We need the finger knob for a small hand wheel on a water-powered toy arm. A child of 8 winds the wheel with one finger and thumb, so the knob has to spin freely on its post while the wheel goes round.

Datum is the wheel's flat top. The post stands 8.3 mm above it, 5.2 mm in diameter at the foot and 5.0 mm at the top. A flanged screw is driven down onto the post's end; its flange is 7.6 mm across and the head rises 2.2 mm above the post. The knob must not let a finger touch that head from the side. The wheel's rim is level with the datum, and its edge is 6.4 mm from the post's axis. Expect up to 20 N sideways when the drive is against its stop. Indoor use, damp hands, 50,000 a year.

The knob turns on the post and is held by the screw's flange, so it needs a bore, a ledge and a well for the head. I mould it in ABS, with everything drawn along one axis and no slides.

The bore is 5.45 mm at its mouth and tapers with the post, which keeps 0.25 mm of play all the way up. It ends at a ledge 7.9 mm up. The post is 8.3 mm high, so the screw tightens on the post and never clamps the knob. Above the ledge a 7.9 mm well clears the 7.6 mm flange. The knob is 12 mm high, so its wall stands above the screw head.

The body is 10.4 mm across. Six upright ribs stand 0.7 mm proud for wet fingers and bring it to 11.8 mm, inside the wheel's edge.

CAD program (build123d, mm):

```python
"""Knob."""

import math
from build123d import *

FINE = 0.6                                  # draft of ribs, bosses and bores
PLAY = 0.25                                 # running fits, on the diameter
FLANGE = 7.6
CUT, APART = Mode.SUBTRACT, Mode.PRIVATE
KNOB_D = 10.4
KNOB_HEIGHT = 12
KNOB_POST = 5.2
KNOB_SEAT = 7.9


def disc(x, y, d):
    return lambda inset=0: Face(Wire.make_circle(d / 2 - inset, Plane((x, y, 0))))


def placed(solid, mode):
    return solid if mode == APART else add(solid, mode=mode)


def pad(sketch, z0, z1, draft=FINE, inset=0, edge=0, lead=0, on=Plane.XY, mode=Mode.ADD):
    """Extrudes a sketch from z0 to z1. It narrows toward z1 by the draft; its edge there is rounded (edge) or chamfered (lead)."""
    slope, way = math.tan(math.radians(draft)), math.copysign(1, z1 - z0)
    levels = [(z0, 0), (z1 - way * lead, 0), (z1, lead)] if lead else [(z0, 0), (z1, 0)]
    faces = [sketch(inset + more + slope * abs(z - z0)).moved(Pos(0, 0, z)) for z, more in levels]
    solid = Solid.make_loft([f.outer_wire() for f in faces], ruled=True) if draft or lead else Solid.extrude(faces[0], (0, 0, z1 - z0))
    if edge:
        solid = solid.fillet(edge, solid.edges().filter_by_position(Axis.Z, z1 - 0.001, z1 + 0.001).filter_by(Plane.XY))
    return placed(solid.moved(on.location), mode)


def pocket(sketch, z0, z1, draft=FINE, **more):
    """Cuts a sketch from z0 to z1. It narrows toward z1 by the draft; a negative draft widens it, as in the well, whose floor is at z0."""
    return pad(sketch, z0, z1, draft, mode=CUT, **more)


with BuildPart() as knob:
    pad(disc(0, 0, KNOB_D), 0, KNOB_HEIGHT, edge=0.5)
    pocket(disc(0, 0, KNOB_POST + PLAY), 0, KNOB_SEAT)
    pocket(disc(0, 0, FLANGE + 0.3), KNOB_SEAT, KNOB_HEIGHT, -FINE)
    with PolarLocations(KNOB_D / 2 + 0.7, 6):
        pad(disc(-0.9, 0, 1.8), 0, KNOB_HEIGHT - 1, lead=0.3)

result = knob.part
```
